Two cables leave a motor through the wall of a small plastic cover. One part has to seal both and keep a pull on them from reaching the connections inside.
- Datum: the foot of the wall's outer face, at the slot's middle.
- Slot: 14 mm wide at the foot, narrowing to 13.7 mm at the top, 8.2 mm high, open at the foot, where the cover stands on a flat rubber gasket. The wall is 1.5 mm thick and leans inward by 1°.
- The cover's inside is 9.2 mm high.
- Cables: 5.6 and 4.8 mm across, silicone jackets, side by side. They bend away soon after the wall.
- The part is fitted on the cables before the cover is closed, and slid into the slot from the foot.
- Dust and washing spray outside, a warm motor inside.
- 1,000 a year.

Silicone bonds to the silicone jackets and stands the motor's warmth, so I press the bush in silicone and glue it to both cables. The bond seals them and passes their pull into the cover's wall.

The shape is a waist between two flanges. The waist is 14.4 × 8.6 mm. The slot squeezes its width by 0.4 mm at the foot and 0.7 mm at the top, and closing the cover squeezes its height by 0.4 mm and presses it on the gasket. It is 1.7 mm long, because the 1.5 mm wall leans by 0.14 mm over the slot's height.

Each flange is 1.1 mm thick and 16.6 mm wide, lapping the wall by at least 1.3 mm a side, and 9.2 mm high to fit the cover's inside. The cable holes are 6 mm apart at mid-height of the waist. That leaves 0.8 mm of rubber between the cables and 1.5 mm above and below the thicker one.

CAD program (CadQuery, mm):

```python
"""Cable bush. Bonded onto both jackets, it seals them and takes their pull. Its waist is squeezed in the terminal cover's wall; the origin is at the foot of the wall's outer face."""

import cadquery as cq

FRAME = 60
TERMINAL_L = 17
TERMINAL_TOP = 41.5
TERMINAL_R = 1
TERMINAL_WALL = 1.5
GASKET_SET = 0.8
TERMINAL_Y = FRAME / 2 + GASKET_SET
TERMINAL_H = TERMINAL_TOP - TERMINAL_Y
BUSH_W, BUSH_H, BUSH_WAIST, BUSH_FLANGE, BUSH_LAP, BUSH_GRIP = 14, 8.2, 1.7, 1.1, 1.3, 0.4
POWER_D, SIGNAL_D, CABLE_SPAN, CABLE_H = 5.6, 4.8, 6, 4.3
BUSH_HOLES = [(-CABLE_SPAN / 2, POWER_D), (CABLE_SPAN / 2, SIGNAL_D)]

foot = (False, True, False)
waist = (
    cq.Workplane("XY", origin=(-BUSH_WAIST, 0, 0))
    .box(BUSH_WAIST, BUSH_W + BUSH_GRIP, BUSH_H + BUSH_GRIP, centered=foot)
)
flanges = (
    cq.Workplane("XY")
    .pushPoints([(0, 0), (-BUSH_WAIST - BUSH_FLANGE, 0)])
    .box(BUSH_FLANGE, BUSH_W + 2 * BUSH_LAP, TERMINAL_H - TERMINAL_WALL, centered=foot)
)
bush = waist.union(flanges).edges("|X").edges(">Z").fillet(TERMINAL_R)
for y, d in BUSH_HOLES:
    bush = bush.cut(
        cq.Workplane("YZ").center(y, CABLE_H).circle(d / 2).extrude(TERMINAL_L / 2, both=True)
    )

result = bush
```
